A hydraulic cylinder at the foot of a robot arm works the elbow through a long strut. We need the strut's main piece.

Datum is the face of the lock nut on the cylinder's rod. That rod is 16 mm in diameter and ends in an M12 x 1.25 male thread, which stands 16 mm beyond the nut. At 424 mm the next piece of the strut begins: 25 mm in diameter, with an M12 x 1.25 female thread 18 mm deep. All are in line.

The cylinder pushes with up to 3.9 kN and pulls with up to 2.3 kN. At full stroke the whole strut, cylinder included, is 1,176 mm between its pins, and nothing steadies it in between. It must be possible to tighten both joints with spanners. Six a year.

Buckling decides this piece. If the strut were 16 mm thick from pin to pin, like the cylinder's rod, it would buckle at π² x 206,000 x 3,217 / 1,176² = 4.7 kN, only 1.2 times the load. At 25 mm a bar has six times the bending stiffness. The thin rod in the cylinder still weakens the strut, so the margin of the whole, which I estimate at a little over two, needs a test.

C45 bar is turned to 25 mm over a length of 424 mm. The lower end is tapped M12 x 1.25, 18 mm deep, for the 16 mm of thread that enters it. The upper end has a matching male thread 16 mm long. Its relief groove, 10.1 mm across, is the smallest section: 3.9 kN gives 49 MPa there.

Two flats near the top, 22 mm apart and 10 mm long, hold the rod while its neighbours are tightened.

The model, in CadQuery:

```python
"""Push rod."""

import cadquery as cq

LEAD_IN = 0.5
M12F = (12, 1.25)
STUB = 16
END_FLATS = 10
FLATS = {14: 12, 16: 13, 20: 17, 25: 22, 26: 22}
PUSH_ROD = 424
PUSH_D = 25


def tap_drill(d, pitch):
    return round(d - pitch, 1)


def relief(d, pitch):
    """The diameter of a thread's relief groove."""
    return round(d - 1.5 * pitch, 1)


d = PUSH_D
length = PUSH_ROD
tip = STUB
thread_d, pitch = M12F
groove_d = relief(*M12F)
depth = STUB + 2
across = FLATS[d]

# The half section of the turned piece; shoulders at the groove stay sharp
result = (
    cq.Workplane("XZ")
    .polyline([
        (0, 0),
        (d / 2 - LEAD_IN, 0),
        (d / 2, LEAD_IN),
        (d / 2, length),
        (groove_d / 2, length),
        (groove_d / 2, length + 2.5),
        (thread_d / 2, length + 2.5),
        (thread_d / 2, length + tip - LEAD_IN),
        (thread_d / 2 - LEAD_IN, length + tip),
        (0, length + tip),
    ])
    .close()
    .revolve(360, (0, 0), (0, 1))
)

# Tapped hole; a blind one is drilled two pitches deeper
result = (
    result
    .copyWorkplane(cq.Workplane("XY"))
    .circle(thread_d / 2)
    .cutBlind(depth)
    .copyWorkplane(cq.Workplane("XY"))
    .circle(tap_drill(*M12F) / 2)
    .cutBlind(depth + 2 * pitch)
)

# Flats; the first faces +x
result = (
    result
    .copyWorkplane(cq.Workplane("XY", origin=(0, 0, length - END_FLATS)))
    .pushPoints([(across, 0), (-across, 0)])
    .rect(across, 2 * across)
    .cutBlind(END_FLATS)
)
```
